- The still half of 5.5 inch hair scissors: one blade, the ring finger's ring, and the seat of the pivot parts.
- Datum: pivot axis; shear plane z = 0; blade toward -x, edge toward +y, outer face +z.
- Opposing blade: reaches x = -63.8; shut, its tip edge is at y = -0.3. It bears on this half 11 to 13.7 mm behind the pivot.
- Pivot screw: 3.16 mm square, corners on a 3.97 mm circle; must not turn here.
- Leaf spring: stands at z = 3.2, at x = -6.5 and 14.1. Its 1.2 mm wide nose dips 0.5 mm at x = 14.1 to 15.3.
- Soft liner: needs a 20.7 x 19.3 mm opening, 4.6 mm thick and crowned inward at 8 mm radius to fit its groove, centred at (62, 9.5), long axis at 12.5 degrees.
- Finger rest: M2.5 stud, 3 mm long, on that axis, seated 13.4 mm from the ring's centre; its 3.8 mm shoulder runs into the stud with a round, 2.9 mm across; 10 N sideways, 16 mm out.
- Rubber stop: lands at (61.4, -2.44).
- 18 N at the ring; water, oil, disinfectant.
- 5,000 a year.

This half has to hold an edge, resist water and still be adjustable by bending. I forge it in 420 stainless and harden it only from the tip to just past the bearing area, to about 55 HRC. The shank stays soft, so it can be bent to set how the tips cross.

The blade thins from 2.5 mm at the heel to 0.9 mm at the tip, with a 50 degree bevel. Its inner face is bowed and hollowed at 50 mm radius, so it touches the other half only at the crossing edges and on a flat ride. A groove behind the ride gives the grinding wheel its run-out.

A broached 3.2 mm square hole keys the screw. A 2.2 mm blind hole, 1 mm deep, takes the spring's nose. The rest's hole is tapped through the ring's 3.05 mm wall, so the 3 mm stud stops short of the liner. Its countersink lets the stud's shoulder seat. A flat milled at 6.6 degrees receives the rubber stop. The handle has 5 degrees of draft for the dies and 1.1 mm edge rounds for the hand.

The part in FreeCAD (millimetres):

```python
"""Finger half."""

import math
import FreeCAD as App
import Part
from FreeCAD import Vector

PAD_T = 3.2  # thickness at the pivot
HANDLE_T = 4.6  # shanks and rings, centred on the shear plane
THINNING = (17, 31, 60)  # the pad runs down into the shank: from, to, blend radius
SWELL = (19, 27, 20)  # the shank swells across the shear plane: from, to, blend radius
DRAFT, EDGE_R, FACE_STOCK = 5, 1.1, 1.2  # as forged
PAD_Y = 5  # half the width at the pivot
SHOULDER_FOOT, SHOULDER_TOP = -9, -7  # slope from the blade up to the pad
RIDE_X = 11  # from here to the groove lies the ride, a flat half moon in the shear plane
RIDE_GROOVE, RIDE_GROOVE_R, RIDE_GROOVE_DEPTH = 17.4, 10, 0.7  # run-out about the pivot; it keeps the shanks apart in the crotch
FINGER_OUTLINE = [
    (-12, -3.5, 1.6), (-7.2, -3.5, 1.2), (-6, -PAD_Y, 1.6), (13.3, -PAD_Y, 4),  # pad
    (20.7, 1.5, 20), (33.9, 6.2, 52), (49.2, 5.9, 11),  # under the shank
    (56.6, -3.1, 2.2), (65.2, -2.1, 18.5), (74.6, 3.5, 10.5), (74.6, 21.4, 11.5), (54.5, 21.4, 13),  # ring with its point
    (47.8, 8.9, 10.5), (39.9, 8.6, 11), (32.7, 10.2, 3), (22.6, PAD_Y, 22),  # hump
    (2, PAD_Y, 60), (-12, 4.1, 1.6)]
FINGER_RING = ((62, 9.5), 12.5, (9.5, 8.8))
INSERT_WALL, CROWN_R = 0.85, 8  # the bore is crowned, and holds the insert
RING_CROWN = CROWN_R - math.sqrt(CROWN_R**2 - (HANDLE_T / 2) ** 2)
TIP, HEEL = -63.8, -7
FINGER_BLADE = ((0.4, 2.7, 4.2), (-0.9, -3.1, -3.3), -0.4)
BLADE_T = (0.9, 2, 2.5)
TIP_R = 0.8
WEDGE, BEVEL_H = 50, 0.45  # honed bevel under the convex face
BEVEL_RUN = BEVEL_H / math.tan(math.radians(WEDGE))
LAND, PAD_LAND, HOLLOW_R = 0.4, 0.7, 50  # the inner face is hollow between its lands, from the tip through the pivot to the ride
SET = 0.6  # from its heel each blade is an arc, whose tip stands this far past the plane of its pad
SQUARE_HOLE = 3.2
SQUARE_R = 0.5
NOSE_X, NOSE_HOLE_D, NOSE_HOLE_DEPTH = 14.8, 2.2, 1
STUD_D = 2.5
STUD_L = 3
MOUTH_D, MOUTH_ANGLE = 3, 90  # the tapped hole's countersink clears the round under the stud's shoulder, so that the shoulder seats
BOSS_OUT, BOSS_D = 13.4, 3.9  # the rest's seat, from the ring's centre
HORN_X = 61.4
LANDING_Y, LANDING_ANGLE = -2.44, 6.6  # the milled flat that the rubber stop meets at HORN_X


def along_blade(values, x):
    """A size at x, on the even curve through its values at tip, middle and heel."""
    tip, middle, heel = values
    u = (x - TIP) / (HEEL - TIP)
    return tip + (heel - tip) * u + (2 * middle - tip - heel) * 2 * u * (1 - u)


def bow(x):
    """Height of the lands at x: they rise from the ride along the pad, and curve back to the shear plane at the tip."""
    return SET * (max(0, RIDE_X - x) / (RIDE_X - TIP) - (max(0, HEEL - x) / (HEEL - TIP)) ** 2)


def ring_place(ring):
    return App.Placement(Vector(ring[0][0], ring[0][1], 0), Vector(0, 0, 1), ring[1])


REST_SEAT = ring_place(FINGER_RING) * App.Placement(Vector(BOSS_OUT, 0, 0), Vector(0, 1, 0), 90)
LANDING = App.Placement(Vector(HORN_X, LANDING_Y, 0), Vector(0, 0, 1), LANDING_ANGLE)


def rounded(corners, inset=0, z=0):
    """Closed outline through corners (x, y, radius); a counterclockwise one with all corners round can be inset."""
    points = [Vector(x, y, z) for x, y, _ in corners]
    up = Vector(0, 0, 1)
    path = []
    for i, corner in enumerate(points):
        r = corners[i][2]
        if r == 0:
            path.append([corner])
            continue
        before = (corner - points[i - 1]).normalize()
        after = (points[(i + 1) % len(points)] - corner).normalize()
        side = math.copysign(1, before.cross(after).z)
        run = r * math.tan(before.getAngle(after) / 2)
        start, end = corner - before * run, corner + after * run
        centre = start + up.cross(before) * (side * r)
        middle = centre + (corner - centre).normalize() * (r - side * inset)
        path.append([start + up.cross(before) * inset, middle, end + up.cross(after) * inset])
    edges = []
    last = path[-1][-1]
    for bend in path:
        edges.append(Part.LineSegment(last, bend[0]).toShape())
        if len(bend) == 3:
            edges.append(Part.Arc(*bend).toShape())
        last = bend[-1]
    return Part.Wire(edges)


def forged_handle(outline, ring):
    """Pad, shank and ring, drafted from the shear plane, with rounded edges and a crowned bore."""
    rim = HANDLE_T / 2
    sections = [
        rounded(outline, abs(z) * math.tan(math.radians(DRAFT)), z)
        for z in (-PAD_T - 1, 0, PAD_T + 1)]
    side_view = Part.Face(rounded([
        (-20, PAD_T, 0), (THINNING[0], PAD_T, THINNING[2]), (THINNING[1], rim, THINNING[2]), (90, rim, 0),
        (90, -rim, 0), (SWELL[1], -rim, SWELL[2]), (SWELL[0], -FACE_STOCK, SWELL[2]), (-20, -FACE_STOCK, 0)], z=-50))
    side_view = side_view.extrude(Vector(0, 0, 100)).rotated(Vector(), Vector(1, 0, 0), 90)
    handle = Part.makeLoft(sections, True, True).common(side_view)
    edges = []
    for face in handle.Faces:
        u0, u1, v0, v1 = face.ParameterRange
        if abs(face.normalAt((u0 + u1) / 2, (v0 + v1) / 2).z) < 0.5:
            edges += [e for e in face.Edges if all(abs(v.Z) > 1 for v in e.Vertexes)]
    handle = handle.makeFillet(EDGE_R, edges)
    sections = []
    for z in (-rim - 0.2, 0, rim + 0.2):
        wall = INSERT_WALL + RING_CROWN * (z / rim) ** 2
        ellipse = Part.Ellipse(Vector(0, 0, z), ring[2][0] + wall, ring[2][1] + wall)
        sections.append(Part.Wire([ellipse.toShape()]))
    bore = Part.makeLoft(sections, True, False, False, 8)
    bore.Placement = ring_place(ring)
    return handle.cut(bore)


def blade_curves(blade, x):
    """Control points (y, z) across the blade at x: the convex face from bevel to crest, and the round of the back."""
    edge, back, t = (along_blade(v, x) for v in (*blade[:2], BLADE_T))
    bevel, crest, top = edge - BEVEL_RUN, back + 0.2 * (edge - back), bow(x) + t
    return ([(bevel, bow(x) + BEVEL_H), (crest + 0.3 * (bevel - crest), top), (crest, top)],
            [(crest, top), (back, top), (back, top - 0.4 * t)])


def convex_blade(blade):
    """Bevel, convex face and rounded back; it reaches below the shear plane."""
    sections = []
    for k in range(5):
        x = TIP + (HEEL - TIP) * k / 4
        (face, back), low = blade_curves(blade, x), bow(x) - BEVEL_H
        edges = []
        for poles in (face, back):
            curve = Part.BezierCurve()
            curve.setPoles([Vector(x, y, z) for y, z in poles])
            edges.append(curve.toShape())
        foot = Part.makePolygon([
            Vector(x, *back[2]),
            Vector(x, back[2][0], low),
            Vector(x, face[0][0] + 2 * BEVEL_RUN, low),
            Vector(x, *face[0])])
        sections.append(Part.Wire([*edges, *foot.Edges]))
    tip_y = blade[1][0] - 0.1
    corner = (
        Part.makeBox(2 * TIP_R, 2 * TIP_R, PAD_T, Vector(TIP - TIP_R, tip_y - TIP_R, -1))
        .cut(Part.makeCylinder(TIP_R, PAD_T, Vector(TIP + TIP_R, tip_y + TIP_R, -1)))
    )
    return Part.makeLoft(sections, True, False, False, 8).cut(corner)


def hollow_widths(blade):
    """x and half width of the hollow, which leaves a land along the edge and on both sides of the pad."""
    return [*[(x, along_blade(blade[0], x) - LAND - blade[2]) for x in (TIP - 1, -56, -47, -38, -29, -20, SHOULDER_FOOT)],
            *[(x, PAD_Y - PAD_LAND + blade[2]) for x in (0, 6)]]


def spline_face(points, corners, y):
    """Upright face at y, bounded by a spline through points (x, z) and by straight lines through corners (x, z)."""
    points = [Vector(x, y, z) for x, z in points]
    spline = Part.BSplineCurve()
    spline.interpolate(points)
    lines = Part.makePolygon([points[-1], *[Vector(x, y, z) for x, z in corners], points[0]])
    return Part.Face(Part.Wire([spline.toShape(), *lines.Edges]))


def plain_half(outline, ring, blade):
    """Handle and blade in one, with shoulder, bowed inner face, ride and hollow."""
    run = SHOULDER_TOP - SHOULDER_FOOT
    shoulder = Part.Face(Part.makePolygon([
        Vector(SHOULDER_FOOT - run, 10, -PAD_T),
        Vector(SHOULDER_TOP + run, 10, 2 * PAD_T),
        Vector(-20, 10, 2 * PAD_T),
        Vector(-20, 10, -PAD_T),
        Vector(SHOULDER_FOOT - run, 10, -PAD_T)])).extrude(Vector(0, -20, 0))
    inner = spline_face(
        [(x, bow(x)) for x in (TIP - 1, (TIP + HEEL) / 2, HEEL)],
        [(RIDE_X, 0), (RIDE_GROOVE, 0), (RIDE_GROOVE, -PAD_T), (TIP - 1, -PAD_T)],
        10).extrude(Vector(0, -20, 0))
    groove = Part.makeTorus(
        RIDE_GROOVE, RIDE_GROOVE_R, Vector(0, 0, RIDE_GROOVE_DEPTH - RIDE_GROOVE_R), Vector(0, 0, 1), 0, 360, 100
    ).rotated(Vector(), Vector(0, 0, 1), -50)
    axle = Vector(0, blade[2], -HOLLOW_R)
    wheel = spline_face(
        [*[(x, bow(x) + w**2 / (2 * HOLLOW_R)) for x, w in hollow_widths(blade)], (RIDE_X, -0.05)],
        [(RIDE_X, -HOLLOW_R), (TIP - 1, -HOLLOW_R)],
        blade[2]).revolve(axle, Vector(1, 0, 0), 360).rotated(axle, Vector(1, 0, 0), 180)
    return (
        forged_handle(outline, ring)
        .cut(shoulder)
        .fuse(convex_blade(blade))
        .cut(inner)
        .cut(groove)
        .cut(wheel)
    )


def rest_boss():
    """The finger ring's boss, which runs into the ring's back."""
    cone = Part.makeCone(BOSS_D / 2 + 0.2, BOSS_D / 2, 1.9, Vector(0, 0, -1.9), Vector(0, 0, 1))
    cone.Placement = REST_SEAT
    return cone


body, boss = plain_half(FINGER_OUTLINE, FINGER_RING, FINGER_BLADE), rest_boss()
landing = Part.makeBox(12, 1, 10, Vector(-6, -1, -5))
landing.Placement = LANDING
square = Part.makeBox(SQUARE_HOLE, SQUARE_HOLE, PAD_T, Vector(-SQUARE_HOLE / 2, -SQUARE_HOLE / 2, 0))
square = square.makeFillet(SQUARE_R, [e for e in square.Edges if abs(e.Vertexes[0].Z - e.Vertexes[1].Z) > 1])
down = Vector(0, 0, -1)
mouth_depth = MOUTH_D / 2 / math.tan(math.radians(MOUTH_ANGLE / 2))
stud_hole = (
    Part.makeCylinder(STUD_D / 2, STUD_L + 2, Vector(), down)
    .fuse(Part.makeCone(MOUTH_D / 2, 0, mouth_depth, Vector(), down))
)
stud_hole.Placement = REST_SEAT
nose_hole = Part.makeCylinder(NOSE_HOLE_D / 2, NOSE_HOLE_DEPTH, Vector(NOSE_X, 0, PAD_T), down)
half = (
    body.fuse(boss)
    .cut(stud_hole)
    .cut(landing)
    .cut(square)
    .cut(nose_hole)
    .removeSplitter()
)

result = half
Part.show(result)
```
